- Output flange of a small rotary drive: it joins the spindle to the gripper's adapter.
- Datum: the housing's front face, on the swivel axis.
- The spindle offers a plain 14.04 mm seat from 0.2 to 8.3 mm in front. A 6.5 mm bore runs through it for the gripper's rod, and must stay free.
- Front bearing: the inner ring, 15 to 19.2 mm in diameter, ends at 0.5 mm. It must be clamped without touching the outer ring, which starts at 19.8 mm.
- The adapter, 34 × 40 mm, seats at 8.5 mm, with M3 screws at (±10, ±12) and a 3 mm dowel at (14, 0).
- The rim should carry cams for a switch, whose bracket is screwed to the housing 32 mm from the axis.
- 1.0 N·m, and 337 N of thrust either way.
- The bearing behind it must be replaceable.
- 400 a year.

Torque and forward thrust both have to cross a plain 14 mm seat, so the turntable is pressed on and also pinned. The 2.5 mm pin alone would see 337 N / 4.9 mm² = 69 MPa from thrust, and 143 N from the torque at 7 mm radius. It is 14 mm long and, set flush with the groove's floor, ends 1 mm short of the spindle's bore. A 2.6 mm hole opposite lets a punch drive the pin out when the bearing needs changing.

Rearward thrust goes straight into the inner ring through a 17.5 mm hub, 0.3 mm high. That keeps the 40 mm disc clear of the outer ring by the same 0.3 mm.

The rim has a 3.7 mm groove for the switch cams. Four M3 threads run right through the 7.7 mm disc. It is turned from C45, drilled, tapped and blackened.

The model, in FreeCAD:

```python
"""Turntable."""

import math
import FreeCAD as App
import Part
from FreeCAD import Vector

SIDES = (1, -1)
DRILL_POINT = 140
LEAD = 0.3  # lead-in chamfer of seats and spigots
PIN_FIT = 0.02


def point_length(d, tip=DRILL_POINT):
    return d / 2 / math.tan(math.radians(tip / 2))


def land(d, z0, z1, start=0.0, end=0.0):
    """(diameter, z) corners of one step of a turned outline, with chamfers; negative chamfers open a bore."""
    first = [(d - 2 * start, z0), (d, z0 + abs(start))] if start else [(d, z0)]
    return first + ([(d, z1 - abs(end)), (d - 2 * end, z1)] if end else [(d, z1)])


FRONT_BEARING = (15, 28, 7)  # 6902, for 560 N of thrust
FRONT_BEARING_Z = -6.5
DOWEL = 3
DOWEL_DEPTH = 3.8
TABLE_D, TABLE_NECK, TABLE_BACK, TABLE_RIM, TABLE_FLARE, TABLE_FACE = 40, 36.5, 0.8, 1.8, 5.5, 8.5
TABLE_BORE, SHOULDER_D = 14, 17.5  # a separate piece, pressed on the spindle, since the hob that cuts the spindle's teeth needs room to run out
TABLE_HUB = FRONT_BEARING_Z + FRONT_BEARING[2]
TABLE_OUT = (land(SHOULDER_D, TABLE_HUB, TABLE_BACK) + land(TABLE_D, TABLE_BACK, TABLE_RIM) + land(TABLE_NECK, TABLE_RIM, TABLE_FLARE)
             + land(TABLE_D - 1, TABLE_FACE - 0.8, TABLE_FACE, end=LEAD))
TABLE_IN = land(TABLE_BORE, TABLE_HUB, TABLE_FACE, -LEAD, -LEAD)
HEAD_SCREWS = [(sx * 10, sy * 12) for sx, sy in ((1, 1), (1, -1), (-1, -1), (-1, 1))]
HEAD_SCREW = 3
TABLE_DOWEL_X = 14
LOCK_PIN = 2.5
LOCK_PIN_Z = 3.6
LOCK_PIN_ANGLE = 30
PUNCH_HOLE = 2.6
LOCK_WAYS = [Vector(s * math.cos(math.radians(LOCK_PIN_ANGLE)), s * math.sin(math.radians(LOCK_PIN_ANGLE)), 0) for s in SIDES]


def turn(corners):
    """Solid of revolution about the Z axis from (diameter, z) corners."""
    points = [Vector(d / 2, 0, z) for d, z in corners]
    face = Part.Face(Part.makePolygon(points + points[:1]))
    return face.revolve(Vector(0, 0, 0), Vector(0, 0, 1), 360)


def dowel_hole():
    """Reamed hole, with the deeper core drilled before reaming."""
    d = DOWEL - PIN_FIT
    core = round(d - 0.2, 1)
    seat = TABLE_FACE - DOWEL_DEPTH
    bottom = seat - 0.6
    hole = turn([(0, TABLE_FACE), (d, TABLE_FACE), (d, seat), (core, seat), (core, bottom), (0, bottom - point_length(core))])
    return hole.translated(Vector(TABLE_DOWEL_X, 0, 0))


# adapter threads
holes = [Part.makeCylinder(HEAD_SCREW / 2, TABLE_FACE - TABLE_BACK, Vector(x, y, TABLE_BACK)) for x, y in HEAD_SCREWS]
holes.append(dowel_hole())

# The lock pin's hole and the punch's, each through one wall into the bore
for d, way in zip((LOCK_PIN - PIN_FIT, PUNCH_HOLE), LOCK_WAYS):
    holes.append(Part.makeCylinder(d / 2, TABLE_D / 2, Vector(0, 0, LOCK_PIN_Z), way * -1))

part = turn(TABLE_OUT + TABLE_IN[::-1])
for hole in holes:
    part = part.cut(hole)

result = part
Part.show(result)
```
